One toothed wheel is to serve eight places on a tracked robot, 1,200 a year. Two sit back to back on each 45 mm shaft, and the plane where they meet is the datum. An 8 x 7 x 45 mm key spans both. A collar and a circlip leave 27 mm of shaft for each wheel.

The track's middle runs 43 mm from the datum. Its cords lie at 80 mm radius and its inner face at 79 mm. Its teeth have a 12.57 mm pitch and are 5.8 mm wide at the foot, 4.3 mm at the top and 2.5 mm high. Guide horns 12 mm wide and 10 mm high run along its middle. Tracks are 84 mm wide, or 76 mm on the flippers, where a ridge 12 mm wide and 4 mm high takes the horns' place.

A fixed 68 mm nose reaches into the wheel to 39 mm from the datum. Peak torque is 60 N m. Mud and stones get in.

At 1,200 a year an extrusion die pays: teeth, spokes and hub come in one 6061 profile. It is sawn, turned, broached and hard anodised against grit.

The rim has 40 teeth, is 158 mm in diameter and 72 mm wide, and begins 7 mm from the datum, which centres it on the track. Its gaps are 1.3 mm wider than standard, so dirt does not jam the belt's teeth.

The horns need a groove 13 mm wide and 10.5 mm deep. That is deeper than the rim is thick, so the groove opens between the spokes and mud falls through. Six 6 mm spokes run on beneath the groove and carry the outer half of the rim.

Inside, the spokes are turned to a cone, which leaves room for the nose. On its half of the key, 60 N m gives 2,670 N over 18.5 x 3 mm, or 48 MPa.

The part in CadQuery (millimetres):

```python
"""Track pulley."""

import math
import cadquery as cq

TRACK_MODULE = 4  # of the teeth inside the tracks: 12.57 mm pitch
ROOT_TEETH = 40
ROOT_R = ROOT_TEETH * TRACK_MODULE / 2
WHEEL_W = 72
CORD = 1
HORN_H = 10
GROOVE_W, GROOVE_ROOM = 13, 0.5  # their groove in the wheels, and the room on its floor
TOOTH_ROOM = 1.3  # the wheels' gaps are this much wider than standard
MAIN_Y, FLIPPER_Y = 199, 285  # the middles of the tracks
PULLEY_RIM_D, PULLEY_WEB, GUSSET_END = 144, 20, 66  # inside the rim; length of the hub beyond its boss; the spokes run on under the groove
PULLEY_HUB_D, SPOKES, SPOKE_W, WINDOW_R = 62, 6, 6, 5
PULLEY_BOSS = (FLIPPER_Y - MAIN_Y - WHEEL_W) / 2
SLEEVE_D = 45
EDGE = 0.5  # lead-in chamfers
KEYS = {4: (4, 2.5, 1.8), 5: (5, 3, 2.3), 8: (7, 4, 3.3)}  # DIN 6885: height, depth in shaft and hub, by width


def polar(radius, angle, centre=(0, 0)):
    return (centre[0] + radius * math.cos(math.radians(angle)), centre[1] + radius * math.sin(math.radians(angle)))


def steps(start, *lands, bore=False, edge=EDGE):
    """A turned wall as (radius, z) points, from lands (diameter, up to z); its outer corners are chamfered."""
    out = -1 if bore else 1
    points = []
    for i, (d, end) in enumerate(lands):
        r = d / 2
        for z, inward, other in ((start, 1, lands[i - 1] if i else None), (end, -1, lands[i + 1] if i + 1 < len(lands) else None)):
            c = edge if other is None else min(edge, out * (r - other[0] / 2) / 2)
            points += [(r - out * c, z), (r, z + inward * c)][::inward] if c > 0.05 else [(r, z)]
        start = end
    return points


def keyway(d, width, length):
    return cq.Workplane("XY").box(d / 2 + KEYS[width][2], width, length, centered=(False, True, False))


def teeth(count, module, backlash, tip):
    """A wheel of 20 degree involute teeth, one of them on +x."""
    pitch, pressure = module * count / 2, math.radians(20)
    base, root = pitch * math.cos(pressure), pitch - 1.25 * module
    middle = (base + tip) / 2

    def flank(r, side, tooth):
        roll = math.acos(base / max(r, base))
        half = (math.pi * module / 2 - backlash) / 2 / pitch + math.tan(pressure) - pressure - math.tan(roll) + roll
        return polar(r, 360 / count * tooth + side * math.degrees(half))

    wheel = cq.Workplane("XY").moveTo(*flank(root, -1, 0))
    for n in range(count):
        wheel = (
            wheel.lineTo(*flank(base, -1, n))
            .threePointArc(flank(middle, -1, n), flank(tip, -1, n))
            .threePointArc(flank(tip, 0, n), flank(tip, 1, n))
            .threePointArc(flank(middle, 1, n), flank(base, 1, n))
            .lineTo(*flank(root, 1, n))
            .threePointArc(flank(root, 0, n + 0.5), flank(root, -1, n + 1))
        )
    return wheel.close()


PULLEY_L, PULLEY_HUB_L = PULLEY_BOSS + WHEEL_W, PULLEY_BOSS + PULLEY_WEB
PULLEY_OUTSIDE = steps(0, (PULLEY_HUB_D - 4, PULLEY_BOSS), (2 * (ROOT_R - CORD), PULLEY_L))
PULLEY_BORE = [*steps(0, (SLEEVE_D, PULLEY_HUB_L), bore=True), (PULLEY_HUB_D / 2 + 1, PULLEY_HUB_L), (PULLEY_RIM_D / 2, GUSSET_END),
               *steps(GUSSET_END, (PULLEY_RIM_D, PULLEY_L), bore=True)[-2:]]


def pulley_windows():
    spokes = (
        cq.Workplane("XY")
        .polarArray(PULLEY_RIM_D / 2, 0, 360, SPOKES)
        .rect(PULLEY_RIM_D - PULLEY_HUB_D / 2, SPOKE_W)
        .extrude(PULLEY_L)
    )
    return (
        cq.Workplane("XY")
        .circle(PULLEY_RIM_D / 2 - 0.5)
        .circle(PULLEY_HUB_D / 2)
        .extrude(PULLEY_L)
        .cut(spokes)
        .edges("|Z")
        .fillet(WINDOW_R)
    )


guide_groove = (
    cq.Workplane("XY", origin=(0, 0, PULLEY_BOSS + (WHEEL_W - GROOVE_W) / 2))
    .circle(ROOT_R + CORD)
    .circle(ROOT_R - CORD - HORN_H - GROOVE_ROOM)
    .extrude(GROOVE_W)
)

pulley = (
    cq.Workplane("XZ")
    .polyline([*PULLEY_OUTSIDE, *reversed(PULLEY_BORE)])
    .close()
    .revolve(360, (0, 0, 0), (0, 1, 0))
    .cut(guide_groove)
    .cut(pulley_windows())
    .cut(keyway(SLEEVE_D, 8, PULLEY_HUB_L))
    .intersect(teeth(ROOT_TEETH, TRACK_MODULE, TOOTH_ROOM, ROOT_R - CORD).extrude(PULLEY_L))
)

result = pulley
```
